This part turns the rocking of a trailer jack's brake pedal into a 1.2 mm push, with 2.3 kN, along a fixed 16 mm journal; 10,000 a year, greased, in road spray. Sizes are from the axle and the part's inner face, which rests 2.5 mm outside the fork's 5 mm leg. The pedal lies outside it, with two opposite ramps 1.3 mm high at 12 mm radius, which must sink in with the brake off and stand on it after 48° of rock, and two arc slots 4.6 mm wide at 14 mm radius for limiting that rock. Inside, two 5 mm push pins at 12 mm radius bear on it, and a 5 mm brake disc, 10 mm inward, must be kept from turning under 65 N m: leg and disc have openings 9.6 mm wide, from 39 and 43 mm out; the leg's ends at 47.9 mm. Angles are clockwise from the middle of these openings, seen from the pedal's side with the brake off, and ramps, slots and push pins each have a twin opposite: a ramp rises from 103° to 139°, is flat to 151° and falls away by 163°; a slot's middle is at 49° and a push pin at 91°. The pedal rocks anticlockwise to brake.

The ramps slide on this plate under full load, so I make it from 3 mm 16MnCr5, case-hardened to 56 HRC. It is blanked and bent, 39 mm across, with a 16.4 mm hole for the journal.

Two windows, each a 62° sector out to 16 mm radius, swallow the ramps with the brake off. As the pedal rocks, the ramps climb the windows' edges and come to rest on the flat between them, where nothing drives them back.

A tail 9 mm wide runs out to 47 mm and bends inward through the fork's leg into the disc's notch. It ends 0.5 mm short of the disc's far face, so it can't touch the lining. With the brake on, the disc loads it with 1.4 kN about 6 mm from the leg: 8.6 N m on a 3 x 9 mm section is about 210 MPa.

Two 4 mm holes at 14 mm radius take pins that stop the pedal both ways.

CAD program (FreeCAD, mm):

```python
"""Cam plate."""

import math

import FreeCAD as App
import Part
from FreeCAD import Vector

CAM_D, CAM_T, CAM_BEND, TAIL_L, TAIL_W, TAIL_ANGLE = 39, 3, 4.5, 47, 9, 25
CAM_HOLE = 16.4
PEG_R = 14
PEG_D = 4
CAM_R = 12
RAMP_ARC = 36
WINDOW_R = 16
PUSH_L = 10
SHOE_T = 5
PEDAL_TILT = 24
PEDAL_ROCK = 48
TAB_H = CAM_T + PUSH_L + SHOE_T - 0.5
CAM_TURN = -TAIL_ANGLE - PEDAL_TILT
RAMP_TOP = PEDAL_ROCK - RAMP_ARC

O = Vector(0, 0, 0)
Z = Vector(0, 0, 1)


def prism(curves, direction):
    """Solid swept from the closed outline of the curves."""
    wire = Part.Wire([curve.toShape() for curve in curves])
    return Part.Face(wire).extrude(direction)


def upright_edges(shape):
    return [e for e in shape.Edges if abs(e.tangentAt(e.FirstParameter).z) > 0.99]


def ramp_windows():
    """Two sectors in which the pedal's ramps lie with the brake off; the ramps climb their radial edges."""
    arc = math.radians(PEDAL_ROCK + RAMP_TOP + 2)
    start = Vector(WINDOW_R, 0, 0)
    middle = Vector(WINDOW_R * math.cos(arc / 2), -WINDOW_R * math.sin(arc / 2), 0)
    end = Vector(WINDOW_R * math.cos(arc), -WINDOW_R * math.sin(arc), 0)
    sector = prism(
        [Part.LineSegment(O, start), Part.Arc(start, middle, end), Part.LineSegment(end, O)],
        Vector(0, 0, CAM_T),
    )
    corners = [
        e for e in upright_edges(sector) if math.hypot(e.CenterOfMass.x, e.CenterOfMass.y) > CAM_R
    ]
    sector = sector.makeFillet(CAM_T / 2, corners).rotated(O, Z, CAM_TURN + RAMP_ARC)
    return [sector, sector.rotated(O, Z, 180)]


def cam_outline(tail):
    """The cam plate from its face, with so much of the tail."""
    x = TAIL_W / 2
    y = math.sqrt((CAM_D / 2) ** 2 - x**2)
    left, right = Vector(-x, y, 0), Vector(x, y, 0)
    left_end, right_end = Vector(-x, tail, 0), Vector(x, tail, 0)
    plate = prism(
        [
            Part.Arc(left, Vector(0, -CAM_D / 2, 0), right),
            Part.LineSegment(right, right_end),
            Part.LineSegment(right_end, left_end),
            Part.LineSegment(left_end, left),
        ],
        Vector(0, 0, CAM_T),
    )
    roots = [e for e in upright_edges(plate) if e.CenterOfMass.y < CAM_D / 2]
    # the hole's seam is turned into a window
    hole = Part.makeCylinder(CAM_HOLE / 2, CAM_T).rotated(O, Z, CAM_TURN)
    return plate.makeFillet(10, roots).cut(hole)


# the tab that keys it and the brake disc to the fork's leg
bend_y = TAIL_L - CAM_T - CAM_BEND


def tab_point(y, z):
    return Vector(-TAIL_W / 2, y, z)


def bend_middle(radius):
    return tab_point(bend_y + radius * math.sqrt(0.5), -CAM_BEND + radius * math.sqrt(0.5))


inner_start = tab_point(bend_y, 0)
inner_end = tab_point(TAIL_L - CAM_T, -CAM_BEND)
inner_tip = tab_point(TAIL_L - CAM_T, CAM_T - TAB_H)
outer_tip = tab_point(TAIL_L, CAM_T - TAB_H)
outer_end = tab_point(TAIL_L, -CAM_BEND)
outer_start = tab_point(bend_y, CAM_T)
tab = prism(
    [
        Part.Arc(inner_start, bend_middle(CAM_BEND), inner_end),
        Part.LineSegment(inner_end, inner_tip),
        Part.LineSegment(inner_tip, outer_tip),
        Part.LineSegment(outer_tip, outer_end),
        Part.Arc(outer_end, bend_middle(CAM_BEND + CAM_T), outer_start),
        Part.LineSegment(outer_start, inner_start),
    ],
    Vector(TAIL_W, 0, 0),
)

# for the pins that stop the pedal
peg = Part.makeCylinder(PEG_D / 2, CAM_T, Vector(PEG_R, 0, 0))
peg = peg.rotated(O, Z, CAM_TURN - 90 + PEDAL_ROCK / 2)
pegs = [peg, peg.rotated(O, Z, 180)]

result = cam_outline(bend_y).cut(ramp_windows()).fuse(tab).cut(pegs).removeSplitter()
Part.show(result)
```
